The motor of a powered walking shoe needs its first gear. Take all distances from the motor's mounting face, along its shaft.

- Shaft: 5 mm, ending at 9.7 mm, with a flat 2 mm from its centre along the last 6.5 mm. The motor's pilot fills the first 2 mm.
- Driven wheel: 52 teeth, module 0.8, profile shift −0.3, centre distance 26 mm, face from 5 to 9 mm.
- Reduction 4 to 1.
- The motor's plate is slipped over the finished gear through a 14 mm hole.
- Torque 1.7 N m at peak; 5,000 rpm; reverses when the shoe brakes.
- Grease lubrication, 6,000 a year.

Four to one against 52 teeth means 13 teeth. Cut plainly, so few would be undercut at the root. A profile shift of +0.3 avoids that, since 13 teeth need about 0.24, and it cancels the wheel's −0.3, so the centre distance stays at 26 mm. The shift also leaves 1.9 mm of steel between tooth root and bore. The tips measure 12.5 mm and pass the plate's 14 mm hole.

The tooth force at peak is 1.7 N m / 5.2 mm, about 330 N. The pinion meets every load four times as often as the wheel, so it is 16MnCr5, hobbed and case hardened to a shallow depth that leaves the core tough.

It is 6.5 mm long, more than the wheel's 4 mm face. That covers errors in position along the shaft and gives the flat more length. The D-shaped bore is broached with 0.06 mm of play for retaining compound, which stops the flat from hammering when torque reverses.

CAD program (build123d, mm):

```python
"""Motor pinion. z = 0 is flush with the shaft's end, 9.7 mm from the motor's mounting face, and z rises toward the motor."""

import math
from build123d import *

FAST_MODULE = 0.8
PINION_TEETH = 13
PINION_SHIFT = 0.3
MODULE = 1
BACKLASH = 0.08
MOTOR_SHAFT_D = 5
MOTOR_FLAT = 2


def polar(centre, radius, angle):
    return centre[0] + radius * math.cos(math.radians(angle)), centre[1] + radius * math.sin(math.radians(angle))


def tip_radius(teeth, module=MODULE, shift=0):
    return module * (teeth / 2 + 1 + shift)


def gear_outline(teeth, module=MODULE, shift=0):
    """Involute teeth, 20 degrees pressure angle."""
    pressure, pitch = math.radians(20), module * teeth / 2
    base, tip, root = pitch * math.cos(pressure), tip_radius(teeth, module, shift), pitch - module * (1.25 - shift)
    involute = lambda angle: math.tan(angle) - angle
    at_pitch = (module * (math.pi / 2 + 2 * shift * math.tan(pressure)) - BACKLASH) / (2 * pitch)
    half = lambda r: math.degrees(at_pitch + involute(pressure) - involute(math.acos(min(base / r, 1))))
    low = max(base, root + 0.3 * module)
    with BuildSketch() as sketch:
        with BuildLine():
            for k in range(teeth):
                middle = 360 * k / teeth
                rise, fall = ([polar((0, 0), r, middle + s * half(r)) for r in (root, low, (2 * low + tip) / 3, (low + 2 * tip) / 3, tip)] for s in (-1, 1))
                Spline(rise)
                RadiusArc(rise[-1], fall[-1], -tip)
                Spline(fall[::-1])
                RadiusArc(fall[0], polar((0, 0), root, middle + 360 / teeth - half(root)), -root)
        make_face()
    return sketch.sketch


PINION_FACE = 6.5


def motor_shaft_section(play=0):
    with BuildSketch() as sketch:
        Circle((MOTOR_SHAFT_D + play) / 2)
        with Locations((MOTOR_FLAT + play / 2, 0)):
            Rectangle(MOTOR_SHAFT_D, MOTOR_SHAFT_D, align=(Align.MIN, Align.CENTER), mode=Mode.SUBTRACT)
    return sketch.sketch


PINION_PLAY = 0.06  # filled by retaining compound; the flat carries the torque

with BuildPart() as gear:
    extrude(gear_outline(PINION_TEETH, FAST_MODULE, PINION_SHIFT), PINION_FACE)
    extrude(motor_shaft_section(PINION_PLAY), PINION_FACE, mode=Mode.SUBTRACT)

result = gear.part
```
